The shaft of a 400 W servo motor carries the rotor and encoder and drives the machine. Positions run rearward from the mounting face. The output end is 14 h6, plain, and ends at -30. The 6202 front bearing (15 mm bore, 11 wide) starts at 1.2 and the 6001 rear bearing (12 mm bore, 8 wide) at 84. A laminated core of 17 mm bore, with a key 3 wide and 0.9 high, lies from 21 to 75 between two 3 mm balance rings; rings and core go on from the rear. Behind the rear bearing the shaft passes a 10.6 mm hole up to 96. An encoder hub with a 1:10 taper, 8.45 mm at its mouth at 97, is drawn on by an M3 screw. Loads are 196 N radial at -15, 68 N axial and 3.82 N m, at up to 5,000 rpm. Annual quantity: 30,000.

Bending is greatest in the front bearing: 196 N × 21.7 mm on 15 mm gives 12.8 MPa. Plain C45 is ample, so fits and running true decide the rest. I turn it from bar, mill the keyway, and grind all seats and the taper between the same two centres, so the encoder runs true with the bearings.

Diameters step down from a 19 mm collar. The front bearing stops against its front side, the first balance ring against its rear. The core's seat is 17.03 mm for a press fit, and the bearing seats are 0.01 mm over their bores. Each seat has a lead-in at the end its part comes from.

The keyway's floor is 7.5 mm from the axis. The neck behind the core has a radius of 7.25 mm, so the cutter runs out into the open. The M3 thread's mouth is coned to serve as the rear centre.

The part in build123d (millimetres):

```python
"""Shaft."""

from math import radians, tan
from build123d import *

LEAD_IN = 0.3
PITCH = {2: 0.4, 2.5: 0.45, 3: 0.5, 4: 0.7}
FRONT_BEARING = (15, 35, 11, 21.4)      # 6202
REAR_BEARING = (12, 28, 8, 17.1)        # 6001
FLANGE_L = 11
PLATE_T = 1.2
HOUSING_AT, HOUSING_L = FLANGE_L, 80
BRACKET_AT = HOUSING_AT + HOUSING_L
REAR_BOSS_L = 7
SHEET_T, SHEETS, STACK_AT = 0.5, 108, 21    # stacked to height, within half a sheet
STACK_L = SHEETS * SHEET_T
CORE_BORE = 17
KEY_W, KEY_H, KEY_PLAY = 3, 0.9, 0.1
RING_T = 3
SHAFT_D, SHAFT_OUT, TIP_CHAMFER, SHOULDER_AT = 14, 30, 0.5, -1.2
CENTRE_D, CENTRE_CONE_D = 1.6, 3.4
CENTRE_DEEP = 3.5
BEARING_FIT, CORE_FIT = 0.01, 0.03
COLLAR_D, NECK_D, TAIL_D = 19, 14.5, 10
FRONT_BEARING_AT = PLATE_T
COLLAR_AT = FRONT_BEARING_AT + FRONT_BEARING[2]
CORE_SEAT_AT, NECK_AT = STACK_AT - RING_T, STACK_AT + STACK_L + RING_T + 1
REAR_BEARING_AT = BRACKET_AT - REAR_BOSS_L
TAIL_AT = REAR_BEARING_AT + REAR_BEARING[2] + 0.5
TAPER_AT, TAPER_D, TAPER_L, TAPER = 96.5, 8.5, 6.5, 1 / 10
TAIL_THREAD, TAIL_CENTRE_D = 6.5, 3.8
HANGING = (Align.CENTER, Align.CENTER, Align.MAX)


def half_section(*points):
    """A section through (r, z) points, to be revolved about Z."""
    with BuildSketch(Plane.XZ) as section:
        Polygon(*points, align=None)
    return section.sketch


def tapped_depth(d, thread):
    """Depth of the tap drill's full diameter under a blind thread."""
    return thread + 2 * PITCH[d]


def tapped_hole(d, thread):
    """A blind tapped hole from the origin toward -Z: thread, run-out and the drill's point."""
    core, deep = (d - PITCH[d]) / 2, tapped_depth(d, thread)
    with BuildPart() as hole:
        revolve(half_section((0, 0), (d / 2, 0), (d / 2, -thread), (core, -thread), (core, -deep), (0, -deep - 0.6 * core)), Axis.Z)
    return hole.part


def shaft_profile():
    """(r, z) from the output end to the tail; each seat has a lead-in at the end from which its part goes on."""
    out, front, collar, neck, tail = SHAFT_D / 2, (FRONT_BEARING[0] + BEARING_FIT) / 2, COLLAR_D / 2, NECK_D / 2, TAIL_D / 2
    core, rear = (CORE_BORE + CORE_FIT) / 2, (REAR_BEARING[0] + BEARING_FIT) / 2
    return [(out - TIP_CHAMFER, -SHAFT_OUT), (out, TIP_CHAMFER - SHAFT_OUT), (out, SHOULDER_AT),
            (front, SHOULDER_AT + LEAD_IN), (front, COLLAR_AT), (collar, COLLAR_AT), (collar, CORE_SEAT_AT), (core, CORE_SEAT_AT),
            (core, NECK_AT - 1), (core - LEAD_IN, NECK_AT), (neck, NECK_AT), (neck, REAR_BEARING_AT), (rear, REAR_BEARING_AT),
            (rear, TAIL_AT - 0.5), (rear - LEAD_IN, TAIL_AT), (tail, TAIL_AT), (tail, TAPER_AT), (TAPER_D / 2, TAPER_AT),
            ((TAPER_D - TAPER * TAPER_L) / 2, TAPER_AT + TAPER_L)]


cone = (CENTRE_CONE_D - CENTRE_D) / 2 / tan(radians(30))
floor = CORE_BORE / 2 - KEY_H - KEY_PLAY
with BuildPart() as shaft:
    revolve(half_section((0, -SHAFT_OUT), *shaft_profile(), (0, TAPER_AT + TAPER_L)), Axis.Z)
    # Centre hole, DIN 332 A
    revolve(half_section((0, -SHAFT_OUT), (CENTRE_CONE_D / 2, -SHAFT_OUT), (CENTRE_D / 2, cone - SHAFT_OUT),
                         (CENTRE_D / 2, CENTRE_DEEP - SHAFT_OUT), (0, CENTRE_DEEP + 0.3 * CENTRE_D - SHAFT_OUT)), Axis.Z, mode=Mode.SUBTRACT)
    # Keyway for the laminations, open to the rear
    with BuildSketch(Plane((0, floor, 0), x_dir=(0, 0, 1), z_dir=(0, 1, 0))):
        with Locations(((STACK_AT + NECK_AT) / 2, 0)):
            SlotCenterToCenter(NECK_AT - STACK_AT, KEY_W + KEY_PLAY)
    extrude(amount=2 * KEY_H, mode=Mode.SUBTRACT)
    # Thread for the encoder hub's screw, with a centre at its mouth
    with Locations((0, 0, TAPER_AT + TAPER_L)):
        add(tapped_hole(3, TAIL_THREAD), mode=Mode.SUBTRACT)
        Cone(0, TAIL_CENTRE_D / 2, TAIL_CENTRE_D / 2 / tan(radians(30)), align=HANGING, mode=Mode.SUBTRACT)

result = shaft.part
```
